Two small servo motors in a robot's forearm each drive a toothed belt. This part carries one motor and lets its belt be tensioned. Datum: the motor's axis at mid-travel, on the recess floor; X along the forearm.

- Forearm: a recess 106 × 63 mm with 6.5 mm corners, and in it a window 68 × 62 mm for the motor's body. Four M4 threads at X = ±41, Y = ±20.
- Motor: 60 mm square, behind the recess floor; spigot 50 mm, 3 mm high; four 4.5 mm holes on a 70 mm circle, with screw heads on the motor's side.
- Tensioning travel: at least 1.5 mm either way in X.
- Belt pull: up to 300 N, mostly along X.
- Dry, closed room.
- 800 a year.

The motor's screws come from behind, so this plate has to hold their threads. In 4 mm of steel an M4 has nearly six turns; aluminium this thin would strip sooner. I cut it by laser from S235, tap four holes and zinc it.

It measures 100 × 61 mm in the 106 × 63 mm recess, which leaves 3 mm at each end and 1 mm at each side. Its 7 mm corners clear the recess's 6.5 mm ones. Four slots of 8.5 × 4.5 mm give 2 mm of travel either way.

The central hole is 50.4 mm and centres the motor closely enough for a belt. The spigot is 3 mm high and stays within the plate. Beside the hole, 5.3 mm of metal remains.

Four M4 screws at 3 kN each and a friction of 0.12 hold about 1.4 kN, against 300 N.

The part in CadQuery (millimetres):

```python
"""Motor plate."""

import cadquery as cq

SMALL_SPIGOT = 50
SMALL_HOLES = 70
MOTOR_PLATE = (100, 61)
MOTOR_PLATE_THICK = 4
MOTOR_PLATE_BOLTS = (82, 40)

result = (
    cq.Workplane("XY")
    .box(*MOTOR_PLATE, MOTOR_PLATE_THICK, centered=(True, True, False))
    .edges("|Z")
    .fillet(7)
    .faces(">Z")
    .workplane()
    .rarray(*MOTOR_PLATE_BOLTS, 2, 2)
    .slot2D(8.5, 4.5)  # the motor slides to tension its belt
    .cutThruAll()
    .faces(">Z")
    .workplane()
    .hole(SMALL_SPIGOT + 0.4)
    .faces(">Z")
    .workplane()
    .polarArray(SMALL_HOLES / 2, 45, 360, 4)
    .hole(4)
)
```
